We need a bush that holds the airspeed probe in the drone's nose and keeps it pointing straight ahead.

Datum: the flat seat on the nose, on the probe's axis, forward positive.

- Probe: a tube 6 mm in diameter and 100 long. It reaches 57 ahead of the seat and 43 behind it, so it passes right through.
- Nose: nylon, with a hole 9.3 in diameter and 15 deep behind the seat. From its floor a hole 7 in diameter runs on for the probe. Around the seat there is a recess 12.6 in diameter, and the nose swells smoothly from 12 in diameter there.
- Load: air load is negligible. Allow for a careless hand, 20 N sideways at the probe's tip.
- Outdoors, in rain and sun, -10 to +40 °C.

The air ahead of the seat should meet no large step. 40 a year.

The knock gives 20 × 57 = 1.1 N m, and the bush has to pass it to nylon without letting the probe tilt. I turn it from 6061 aluminium: shank and hole are cut in one set-up, so the probe lines up with the seat.

The shank is 9 in diameter, which leaves 0.3 for glue in the rougher nylon hole, and 14 long, just short of its floor. About the shank's middle, 7 behind the seat, the knock has 20 × 64 = 1,280 N mm. With the side force itself, the pressure on the nylon peaks near 6 × 1,280 / (9 × 14²) + 20 / (9 × 14) = 4.5 MPa, which is harmless. The hole is 6.1, a thin glue line round the tube over the full 26 of length.

A 12 mm collar stops on the seat and continues the nose's own diameter. After 3 mm it tapers to 8 at the front, so the air sees a cone instead of a blunt face. That leaves 0.95 of wall at the tip, a small step. The shank's end has a 0.4 chamfer to start it in the hole. 6061 stands rain and sun bare.

The part in CadQuery (millimetres):

```python
"""Pitot bush."""

import cadquery as cq

FIT = 0.1  # glue line round a turned or ground piece, on its diameter
PITOT_D = 6
BUSH_D = 12
BUSH_SHANK = 9
BUSH_L = 14
BUSH_PROFILE = [(4, 12), (BUSH_D / 2, 3), (BUSH_D / 2, 0), (BUSH_SHANK / 2, 0), (BUSH_SHANK / 2, 0.4 - BUSH_L), (BUSH_SHANK / 2 - 0.4, -BUSH_L)]

bush = (
    cq.Workplane("XZ")
    .polyline(BUSH_PROFILE + [((PITOT_D + FIT) / 2, -BUSH_L), ((PITOT_D + FIT) / 2, BUSH_PROFILE[0][1])])
    .close()
    .revolve(360, (0, 0), (0, 1))
)

result = bush
```
